A microscope's cross stage needs a lower layer that joins two rail carriages, a drive nut's block and the plate above. From the centre of its underside, the carriages' tops lie at (±60, 0), each 40 long in y, with M3 threads 3 deep on 15 (x) by 16 (y); the nut block meets the underside with threads at (19, 23.2) and (37, 23.2), and pushes along y with up to 31 N, 13 below. The plate above is 150 x 150, hollow from below, at least 4 high where the heads of the carriages' and nut block's screws stand, and has M3 screws coming down at x ±69, y 0 and ±70.5; a lens tower 24 across stands through the middle while the stage moves 15 each way in y, and the screws of the rail at x 60 must be reached from above as the stage is run along it; they stand at y 0, ±20 and ±40 from the middle of the travel, and the travel's stops act on the nut block. Twenty are needed a year, for dry rooms.

Everything mates on two flat faces, so this is a flat PLA print with the carriages' face on the bed. It is 5.5 thick: a 5 mm insert fits, and an M3 x 8 screw enters the carriage by 2.5 of its 3 mm. The screw heads, 3 high, stand in the hollow of the plate above, with at least 1 to spare.

The middle is cut out to 96 x 126 for the lens tower. That leaves strips 27 wide over the carriages and 12 wide at the ends. A tongue 20 wide runs in from the front strip to the nut block and stays 2 mm clear of the tower at the end of travel.

The push of 31 N acts 20 mm from the tongue's root: 31 x 20/(5.5 x 20²/6) = 1.7 MPa in bending. The screw lies 15.8 below the tongue's middle, which twists it by about 2.9 MPa. Both are low for PLA.

Two 6.2 mm holes at y ±24, just past the carriage's ends, let a key down to the rail's screws. These must be tightened before the nut block is screwed on: the outer two ask for a run of 16 from the middle and the middle one for 24, and the stops then allow only 15. At 24 the carriage still lies wholly on its 100 mm rail.

CAD program (build123d, mm):

```python
"""Y carrier. The Y stage's lower layer, which joins the two carriages and the nut block."""

from build123d import *

CLEAR = 3.4  # M3 clearance hole
SINK_D = 6.2
INSERT_D = 4
GUIDE_9 = dict(w=9, h=6.5, waist=7.4, pitch=20, sink=3.5, top=10, gap=2, wide=20, long=39.9, block=29.9, bx=16, by=15, deep=3, length=100)
RAIL_SPAN = 120
Y_ACCESS = (-24, 24)
Y_OFF = 6
NUT_SEAT = 10.4
Y_SCREW_X = 28
Y_NUT_Y, NUT_BLOCK_W, NUT_BLOCK_SCREW = 24, 28, 9
STAGE = 150
CARRIER_T = 5.5
MID_SCREWS = [(x, y) for x in (-69, 69) for y in (-70.5, 0, 70.5)]
CUT = Mode.SUBTRACT
UP = (0, 0, 1)
HANGING = (Align.CENTER, Align.CENTER, Align.MAX)


def facing(point, way, across=None):
    """A place at point whose z axis looks along way."""
    return Plane(origin=point, x_dir=across, z_dir=way).location


def bores(points, way, d, depth):
    """Holes that go in at points, on a face that looks along way."""
    with Locations(*[facing(p, way) for p in points]):
        Cylinder(d / 2, depth, align=HANGING, mode=CUT)


def at_height(points, z):
    return [(x, y, z) for x, y in points]


def carriage_holes(guide):
    return [(a * guide["bx"] / 2, b * guide["by"] / 2) for a in (-1, 1) for b in (-1, 1)]


RAILS = (-RAIL_SPAN / 2, RAIL_SPAN / 2)
Y_CARRIAGE_SCREWS = [(x + b, a) for x in RAILS for a, b in carriage_holes(GUIDE_9)]
NUT_BLOCK_SCREWS = [(Y_SCREW_X + s * NUT_BLOCK_SCREW, Y_NUT_Y + NUT_SEAT / 2 - Y_OFF) for s in (-1, 1)]

x, y = RAIL_SPAN / 2 - 12, STAGE / 2 - 12
nut_y = NUT_BLOCK_SCREWS[0][1]
with BuildPart() as carrier:
    with BuildSketch():
        Rectangle(STAGE, STAGE)
        RectangleRounded(2 * x, 2 * y, 4, mode=CUT)
        with Locations((Y_SCREW_X - NUT_BLOCK_W / 2, nut_y)):
            Rectangle(2 * NUT_BLOCK_W - 10, 20, align=(Align.MIN, Align.CENTER))
    extrude(amount=CARRIER_T)
    bores(at_height(Y_CARRIAGE_SCREWS + NUT_BLOCK_SCREWS, CARRIER_T), UP, CLEAR, CARRIER_T)
    bores(at_height(MID_SCREWS, CARRIER_T), UP, INSERT_D, CARRIER_T)
    bores([(RAILS[1], y, CARRIER_T) for y in Y_ACCESS], UP, SINK_D, CARRIER_T)

result = carrier.part
```
